The tray of a toy's battery box holds cells and a circuit board, and plugs onto blocks below. Datum: underside z = 0; x from the middle; y rearward from the first block row.

- Block studs, 4.42 mm diameter and 3.5 mm long, on a 7 mm grid: x -21 to 21, y 0 to 70. One further row at y -7 must pass freely.
- Three AA cells, axes at z 12, x -15.5, 0, 15.5, in series. Springs need 4.6 mm each.
- Sheet contacts, 0.2 mm thick, sit astride a wall at each end of the cells. A reversed cell must not touch a plus plate. Behind the rear wall the contacts have windows 3.2 mm wide, z 11.4 to 14, at x -15.5 and 7.75.
- A wire, 1.2 mm thick, runs from the rear end contact forward to the board.
- Board: underside z 7.8, held at (±14, 0) by screws from below.
- Cover meets it at z 9.5 as far as y 15.5, the lid at z 13 behind; outline 56 × 88.6 mm.
- Lid's captive screw M2 at (0, 79), driven from below; a 4 mm washer behind its thread keeps it in the tray.
- Drops from 0.85 m; 20,000 a year.

Sockets below and cell bays above share one floor, so the tray is a single ABS moulding drawn along z. The floor is 4.7 mm high: 3.6 mm of socket and 1.1 mm over it. Solid, it would sink, so it is cored from below between the sockets. Side walls are 1.4 mm thick.

Of the 77 grid places, 75 are sockets; the two at (±14, 0) are wells for the board's screws. Shallow notches in the front edge clear the row in front.

Two cross walls, 1.3 mm thick at the top, carry the contacts. Ribs 7.4 mm apart stand 0.5 mm proud of the plates. A cell's pip passes between them, while a flat end stops short. The rear wall has barbs that snap into the contacts, each formed through a slot in the floor, so no slide is needed. Two lower ribs cradle the cells and pinch a wire in slits. Lugs inside the rim keep cover and lid in line.

CAD program (build123d, mm):

```python
"""Box base. A tray for cells and board, with block sockets underneath."""

from math import radians, tan
from build123d import *

PITCH = 7
HOLE = 4.4
TUBE = 6.7
TIE, TIE_SUNK = 2, 0.9  # the relief round the sockets ends half of TIE inside the middles of the outer columns, and is TIE_SUNK deep
STUD = 4.42
SOCKET_DEEP = 3.6
LEAD_IN, LAND = 0.2, 0.8  # a hole is straight over its land, and drafted from there to its mouth
DRAFT, RIB_DRAFT, BORE_DRAFT = 1, 0.7, 0.6
ROOT_R = 0.4  # at the roots of the tray's ribs and bosses
PLAY = 0.2  # between mouldings that run or slip together
NECK_X = 2 * PITCH
GRIP_SLIT = 0.9
SCREW_CLEAR = 2.4
SCREW_WELL = 4.6
SCREW_SEAT = 1.4
SCREW_TUBE = 7
RETAINER_WELL, RETAINER_DEEP = 4.3, 4.6  # the undone screw drops clear of the lid, until its washer lands on this well's floor
LID_SEAT = RETAINER_DEEP + SCREW_SEAT
BOX_HALF, BOX_FRONT, BOX_CORNER_Y, BOX_REAR, BOX_HIGH = 28, -5.6, 78, 83, 21
BOX_WALL, BOX_FLOOR = 1.4, SOCKET_DEEP + 1.1
BOX_FRONT_R = 4.6
BOX_REAR_R = 6
BOX_BILGE_R = 7
COVER_SEAM = 9.5
LID_SEAM = 13
SPLIT_Y = 15.5
BOX_HOLES = (7, 11)
BASE_CORE, FRONT_CORE, FRONT_CORE_Y = 3, 1.8, -2.65  # between four sockets, and before the first row
SOCKET_BEVEL = 0.25  # round a socket's floor, just clear of a stud's lead-in
GUTTER_X = 22.3  # outside it the floor drops round the outer sockets, so that the bilge is one wall thick
GUTTER_R, DECK_BLEND, DECK_EDGE_R = BOX_WALL / 2, 1, 0.5  # a gutter's bottom, the bays between the sockets, the floor's edge
COVER_SCREWS, LID_SCREW = [(-NECK_X, 0), (NECK_X, 0)], (0, 79)
LUG_LONG, LUG_THICK, LUG_HIGH = 3, 1, 1.5
LUGS = [(12, COVER_SEAM), (22, LID_SEAM), (68, LID_SEAM)]
BOARD_TOP = 9.4
BOARD_THICK = 1.6
WIRE = 1.2
CELL_D = 14.3
CELL_LONG = 50.3
CELL_PITCH, CELL_Z, CELL_SEAT = 15.5, 12, 14.7
CELL_RIBS, CELL_RIB_THICK = (4 * PITCH, 9 * PITCH), 1
CELL_RIB_TOP = COVER_SEAM - PLAY  # up to here the fences too reach from wall to wall
RUN_X, RUN_Z = -24, 6.2  # the black wire is pinched in a slit of each rib, low beside the outer cell
FENCE_Y, FENCE_THICK, FENCE_HALF, FENCE_TOP = 16.2, 1.3, 20.2, 18
GUARD_GAP, GUARD_WIDE, GUARD_PROUD, GUARD_TOP = 7.4, 0.9, 0.5, 17  # ribs that let a cell's pip reach a plate, but not its flat end
PLATE_THICK = 0.2
PLATE_RADIUS = 0.4
SADDLE_GAP = FENCE_THICK
SADDLE_BACK = 8
EYELET_BAR = 1.4
CATCH_WIDE, CATCH_HIGH, CATCH_PROUD, CATCH_PLAY = 2.6, 2, 0.5, 0.15  # the rear fence's barbs, which snap into windows in the contacts' back legs
SPRING_FITTED = 4.6
PLATE_FACE = SADDLE_GAP / 2 + PLATE_THICK
CONTACT_X, LINK_X = CELL_PITCH, -CELL_PITCH / 2  # along either fence
CATCH_Z = FENCE_TOP - SADDLE_BACK + EYELET_BAR + CATCH_PLAY
REAR_FENCE_Y = FENCE_Y + 2 * PLATE_FACE + CELL_LONG + SPRING_FITTED
UP = (Align.CENTER, Align.CENTER, Align.MIN)


def spread(count):
    """Places of a row of holes about its middle."""
    return [(k - (count - 1) / 2) * PITCH for k in range(count)]


def lean(height, angle=DRAFT):
    return height * tan(radians(angle))


def bore(diameter, height, land=LAND):
    """A hole from z = 0 up to a face: a straight land, a drafted length and a lead-in."""
    r, neck = diameter / 2, height - LEAD_IN
    wall = [(r, land), (r + lean(neck - land, BORE_DRAFT), neck)] if land < neck else [(r, neck)]
    with BuildPart() as part:
        with BuildSketch(Plane.XZ):
            Polygon((0, 0), (r, 0), *wall, (r + LEAD_IN, height), (0, height), align=None)
        revolve(axis=Axis.Z)
    return part.part


def tube(diameter, height, draft=RIB_DRAFT):
    """A drafted boss that stands on z = 0 and has that diameter at its tip."""
    with BuildPart() as part:
        Cone(diameter / 2 + lean(height, draft), diameter / 2, height, align=UP)
    return part.part


def boss(diameter, height, draft=RIB_DRAFT):
    """A tube that is blended into the floor at z = 0."""
    root = diameter / 2 + lean(height, draft)
    with BuildPart() as part:
        with BuildSketch(Plane.XZ) as section:
            Polygon((0, -ROOT_R), (root + ROOT_R, -ROOT_R), (root + ROOT_R, 0), (root, 0), (diameter / 2, height), (0, height), align=None)
            fillet(section.vertices().sort_by_distance((root, 0))[0], ROOT_R)
        revolve(axis=Axis.Z)
    return part.part


def corners(solid):
    """The edges at which a solid's faces meet at an angle."""
    def sharp(edge):
        normals = [face.normal_at(edge @ 0.5) for face in solid.faces() if edge in face.edges()]
        return normals[0].get_angle(normals[-1]) > 10
    return solid.edges().filter_by(sharp)


def rounded(pocket, mouth):
    """A pocket with all its corners rounded, but for the rim of its mouth at that height."""
    return pocket.fillet(ROOT_R, [edge for edge in corners(pocket) if abs(edge.center().Z - mouth) > 0.01])


def box_plan(inset=0, half=BOX_HALF):
    """The box from above: a straight front and a bowed rear."""
    with BuildSketch() as plan:
        with BuildLine():
            Polyline((-half, BOX_CORNER_Y), (-half, BOX_FRONT), (half, BOX_FRONT), (half, BOX_CORNER_Y))
            ThreePointArc((half, BOX_CORNER_Y), (0, BOX_REAR), (-half, BOX_CORNER_Y))
        make_face()
        fillet(plan.vertices().group_by(Axis.Y)[-1], BOX_REAR_R)
        fillet(plan.vertices().group_by(Axis.Y)[0], BOX_FRONT_R)
        if inset:
            offset(amount=-inset)
    return plan.sketch


def base_room(inset=BOX_WALL, floor=BOX_FLOOR):
    with BuildPart() as part:
        extrude(Pos(0, 0, LID_SEAM) * box_plan(inset), LID_SEAM - floor, dir=(0, 0, -1), taper=DRAFT)
    return part.part


def bilge(inset=0):
    """The base's cross-section, with its two round lower edges, drawn out lengthwise."""
    foot, top = BOX_HALF - lean(LID_SEAM) - inset, BOX_HALF + lean(BOX_HIGH - LID_SEAM) - inset
    with BuildPart() as part:
        with BuildSketch(Plane.XZ) as section:
            Polygon((-foot, inset), (foot, inset), (top, BOX_HIGH), (-top, BOX_HIGH), align=None)
            fillet(section.vertices().group_by(Axis.Y)[0], BOX_BILGE_R - inset)
        extrude(amount=2 * BOX_REAR, both=True)
    return part.part


CATCH_FACE = FENCE_THICK / 2 + lean(FENCE_TOP - CATCH_Z, RIB_DRAFT)


def catch_slot():
    """The opening through the floor under a barb, for the steel that forms its ledge; y = 0 is the middle of the fence."""
    with BuildPart() as part:
        for down in (0, CATCH_Z - SOCKET_DEEP + ROOT_R):
            with BuildSketch(Plane.XY.offset(CATCH_Z - down)):
                with Locations((0, lean(down, BORE_DRAFT) - CATCH_FACE)):
                    Rectangle(CATCH_WIDE + 2 * lean(down, 3 * DRAFT), 2 * CATCH_PROUD + lean(down, 3 * DRAFT), align=(Align.CENTER, Align.MAX))
        loft()
    return part.part


def above_base():
    """All that lies above the stepped rim of the base."""
    with BuildPart() as part:
        with BuildSketch(Plane.YZ):
            Polygon((-60, COVER_SEAM), (SPLIT_Y, COVER_SEAM), (SPLIT_Y + lean(LID_SEAM - COVER_SEAM, 3), LID_SEAM), (140, LID_SEAM), (140, 60), (-60, 60), align=None)
        extrude(amount=80, both=True)
    return part.part


BOARD_UNDER = BOARD_TOP - BOARD_THICK
REAR_FENCE_AT = Location((0, REAR_FENCE_Y), 180)
CATCHES = [REAR_FENCE_AT * Pos(x, 0, 0) for x in (CONTACT_X, LINK_X)]
BASE_SCREWS = [(at, BOARD_UNDER, SCREW_SEAT) for at in COVER_SCREWS] + [(LID_SCREW, LID_SEAM, LID_SEAT)]  # place, top of the boss, seat


def lug(rim):
    """Stands against the inside of a wall at x = 0, and keeps cover or lid in line with the rim."""
    top, face = rim + LUG_HIGH, -PLAY - LUG_THICK
    with BuildPart() as part:
        with BuildSketch(Plane.XZ):
            Polygon((0.2, BOX_WALL), (0.2, rim), (-PLAY, rim), (-PLAY, top - 0.3), (-PLAY - 0.2, top), (face, top), (face - lean(top - BOX_WALL, RIB_DRAFT), BOX_WALL), align=None)
        extrude(amount=LUG_LONG, both=True)
        with BuildSketch(Plane.YZ):
            with Locations((0, BOX_WALL)):
                Trapezoid(LUG_LONG, top - BOX_WALL, 90 - DRAFT, align=(Align.CENTER, Align.MIN))
        extrude(amount=2 * LUG_THICK, both=True, mode=Mode.INTERSECT)
    return part.part


SOCKET_COLUMNS, SOCKET_ROWS = spread(BOX_HOLES[0]), [k * PITCH for k in range(BOX_HOLES[1])]


def rib_section(thick, top, foot, draft):
    """A drafted rib that has this thickness at its top."""
    tip, root = thick / 2, thick / 2 + lean(top - foot, draft)
    with BuildSketch() as section:
        Polygon((-root, foot), (root, foot), (tip, top), (-tip, top), align=None)
    return section.sketch


def base_bays():
    """The room in the base: bays between fences and ribs, with round gutters and round corners, and the open room above them."""
    with BuildPart() as deck:  # the floor between the two gutters, which bulges round the outer sockets
        with BuildSketch():
            Rectangle(2 * (GUTTER_X + DECK_BLEND), 3 * BOX_REAR)
            with Locations(*[(x, y) for x in (SOCKET_COLUMNS[0], SOCKET_COLUMNS[-1]) for y in (-PITCH, *SOCKET_ROWS)]):
                Circle(TUBE / 2 + DECK_BLEND)
            offset(amount=lean(BOX_FLOOR) - DECK_BLEND)
        extrude(amount=BOX_FLOOR, taper=DRAFT)
        fillet(deck.faces().sort_by(Axis.Z)[-1].edges().filter_by(Axis.X, reverse=True), DECK_EDGE_R)
    with BuildPart() as room:
        add(bilge(BOX_WALL))
        add(deck.part, mode=Mode.SUBTRACT)
        Box(4 * BOX_HALF, 2.5 * BOX_REAR, 2 * BOX_HIGH, mode=Mode.INTERSECT)
        low = room.edges().filter_by(lambda edge: edge.bounding_box().max.Z < SOCKET_DEEP)
        fillet(low.filter_by(Plane.XZ, reverse=True), GUTTER_R)
        add(base_room(floor=BOX_WALL), mode=Mode.INTERSECT)
    with BuildPart() as bays:
        add(room.part)
        split(bisect_by=Plane.XY.offset(CELL_RIB_TOP), keep=Keep.BOTTOM)
        with BuildSketch(Plane.YZ):
            with Locations((FENCE_Y, 0), (REAR_FENCE_Y, 0)):
                add(rib_section(FENCE_THICK, FENCE_TOP, 0, RIB_DRAFT))
            with Locations(*[(y, 0) for y in CELL_RIBS]):
                add(rib_section(CELL_RIB_THICK, CELL_RIB_TOP, 0, DRAFT))
        extrude(amount=BOX_HALF, both=True, mode=Mode.SUBTRACT)
    with BuildPart() as part:
        add(room.part)
        split(bisect_by=Plane.XY.offset(CELL_RIB_TOP), keep=Keep.TOP)
        add([rounded(bay, CELL_RIB_TOP) for bay in bays.solids()])
    return part.part


def base_coring():
    """What is cored out from below: a relief round the sockets, round cores between them, and one pocket behind them."""
    between, last = spread(BOX_HOLES[0] - 1), SOCKET_ROWS[-1]
    with BuildSketch() as field:
        Rectangle(2 * SOCKET_COLUMNS[-1] - TIE, 4 * BOX_REAR)
        add(box_plan(BOX_WALL + 0.5), mode=Mode.INTERSECT)
    with BuildPart() as clear:
        extrude(field.sketch, SOCKET_DEEP, dir=(0, 0, 1), taper=DRAFT)
        with Locations(*[Location((x, y, SOCKET_DEEP), (180, 0, 0)) for x in SOCKET_COLUMNS for y in SOCKET_ROWS]):
            add(tube(TUBE, SOCKET_DEEP), mode=Mode.SUBTRACT)
        with Locations(Location((*LID_SCREW, SOCKET_DEEP), (180, 0, 0))):
            add(tube(SCREW_TUBE + 0.4, SOCKET_DEEP), mode=Mode.SUBTRACT)
    with BuildPart() as pocket:
        add(clear.part)
        split(bisect_by=Plane((0, last + HOLE / 2, 0), z_dir=(0, 1, -lean(1))), keep=Keep.TOP)
        fillet(corners(pocket.solid()).filter_by(Plane.XY, reverse=True), GUTTER_R)
        fillet(pocket.faces().sort_by(Axis.Z)[-1].edges(), ROOT_R)
    with BuildPart() as part:
        add(clear.part)
        split(bisect_by=Plane.XY.offset(TIE_SUNK), keep=Keep.BOTTOM)
        add(pocket.part)
        for diameter, rows in ((BASE_CORE, [y + PITCH / 2 for y in SOCKET_ROWS[:-1]]), (FRONT_CORE, [FRONT_CORE_Y])):
            with BuildPart(mode=Mode.PRIVATE) as core:
                add(tube(diameter, SOCKET_DEEP))
                fillet(core.faces().sort_by(Axis.Z)[-1].edges(), GUTTER_R)
            with Locations(*[(x, y) for x in between for y in rows]):
                add(core.part)
    return part.part


sockets = [(x, y) for x in SOCKET_COLUMNS for y in SOCKET_ROWS]
with BuildPart() as hull:
    extrude(Pos(0, 0, LID_SEAM) * box_plan(half=BOX_HALF + 0.1), LID_SEAM, dir=(0, 0, -1), taper=DRAFT)
    add(bilge(), mode=Mode.INTERSECT)
    add(above_base(), mode=Mode.SUBTRACT)
with BuildPart() as socket:
    add(bore(HOLE, SOCKET_DEEP))
    chamfer(socket.faces().sort_by(Axis.Z)[0].edges(), SOCKET_BEVEL)
with BuildSketch(Plane.XZ) as cradles:
    with Locations(*[(k * CELL_PITCH, CELL_Z + (CELL_SEAT - CELL_D) / 2) for k in (-1, 0, 1)]):
        Circle(CELL_SEAT / 2)
    with Locations((RUN_X, RUN_Z - WIRE * 2 / 3)):  # the wire's slit
        half, deep = GRIP_SLIT / 2, CELL_RIB_TOP - RUN_Z + WIRE * 2 / 3
        side = [(half, 0), (half + lean(deep), deep - 0.5), (half + 0.3, deep)]
        Polygon(*side, *[(-x, z) for x, z in side[::-1]], align=None)
with BuildPart() as fence:  # its upper part: the contacts ride on its top, between its guard ribs
    tip, high = FENCE_THICK / 2, FENCE_TOP - CELL_RIB_TOP
    with BuildSketch(Plane.YZ) as section:
        add(rib_section(FENCE_THICK, FENCE_TOP, CELL_RIB_TOP, RIB_DRAFT))
        fillet(section.vertices().group_by(Axis.Y)[-1], PLATE_RADIUS)
    extrude(amount=BOX_HALF, both=True)
    with BuildSketch(Plane.XZ):
        with Locations((0, CELL_RIB_TOP)):
            Trapezoid(2 * (FENCE_HALF + lean(high)), high, 90 - DRAFT, align=(Align.CENTER, Align.MIN))
    extrude(amount=FENCE_THICK, both=True, mode=Mode.INTERSECT)
    with BuildPart(mode=Mode.PRIVATE) as guard:
        face = PLATE_FACE + GUARD_PROUD
        with BuildSketch(Plane.YZ):
            Polygon((0, BOX_FLOOR), (face + lean(GUARD_TOP - 1 - BOX_FLOOR, BORE_DRAFT), BOX_FLOOR), (face, GUARD_TOP - 1), (tip, GUARD_TOP), (0, GUARD_TOP), align=None)
        extrude(amount=GUARD_WIDE, both=True)
        with BuildSketch(Plane.XZ):
            with Locations((0, BOX_FLOOR)):
                high = GUARD_TOP - BOX_FLOOR
                Trapezoid(GUARD_WIDE + 2 * lean(high, BORE_DRAFT), high, 90 - BORE_DRAFT, align=(Align.CENTER, Align.MIN))
        extrude(amount=2 * face, both=True, mode=Mode.INTERSECT)
    with Locations(*[(k * CELL_PITCH + side * (GUARD_GAP + GUARD_WIDE) / 2, 0) for k in (-1, 0, 1) for side in (1, -1)]):
        add(guard.part)
with BuildPart() as barb:
    with BuildSketch(Plane.YZ):
        Polygon((0, CATCH_Z), (0, CATCH_Z + CATCH_HIGH), (-FENCE_THICK / 2, CATCH_Z + CATCH_HIGH),
                (-CATCH_FACE - CATCH_PROUD, CATCH_Z + 0.4), (-CATCH_FACE - CATCH_PROUD, CATCH_Z), align=None)
    extrude(amount=CATCH_WIDE / 2, both=True)
inside = BOX_HALF - BOX_WALL
lugs = [((side * inside, y), 90 - 90 * side, rim) for side in (1, -1) for y, rim in LUGS]
lugs += [((side * PITCH, BOX_FRONT + BOX_WALL), -90, COVER_SEAM) for side in (1, -1)]
with BuildPart() as fittings:
    with Locations((0, FENCE_Y), REAR_FENCE_AT):
        add(fence.part)
    with Locations(*CATCHES):
        add(barb.part)
    for at, angle, rim in lugs:
        with Locations(Location(at, angle)):
            add(lug(rim))
    add(bilge(BOX_WALL / 2), mode=Mode.INTERSECT)
with BuildPart() as part:
    add(hull.part)
    add(base_bays(), mode=Mode.SUBTRACT)
    for y in CELL_RIBS:
        extrude(Pos(0, y) * cradles.sketch, 2 * CELL_RIB_THICK, both=True, mode=Mode.SUBTRACT)
    add(fittings.part)
    with Locations(*[(*at, BOX_FLOOR) for at in COVER_SCREWS]):
        add(boss(SCREW_TUBE, BOARD_UNDER - BOX_FLOOR, DRAFT))
    with Locations((*LID_SCREW, BOX_FLOOR)):  # joined to the rear wall
        add(tube(SCREW_TUBE, LID_SEAM - BOX_FLOOR, DRAFT))
    add(base_coring(), mode=Mode.SUBTRACT)
    with Locations(*[Location((*at, SOCKET_DEEP), (180, 0, 0)) for at in sockets if at not in COVER_SCREWS]):
        add(socket.part, mode=Mode.SUBTRACT)
    with Locations(*[(x, -PITCH) for x in SOCKET_COLUMNS]):  # room for the studs of the row in front
        add(tube(STUD + 0.2, SOCKET_DEEP, DRAFT), mode=Mode.SUBTRACT)
    for at, top, seat in BASE_SCREWS:
        with Locations(at):
            add(tube(SCREW_WELL, top - seat), mode=Mode.SUBTRACT)
            Cylinder(SCREW_CLEAR / 2, top, align=UP, mode=Mode.SUBTRACT)
    with Locations(Location((*LID_SCREW, LID_SEAM), (180, 0, 0))):
        add(tube(RETAINER_WELL, RETAINER_DEEP), mode=Mode.SUBTRACT)
    with Locations(*CATCHES):
        add(catch_slot(), mode=Mode.SUBTRACT)

result = part.part
```
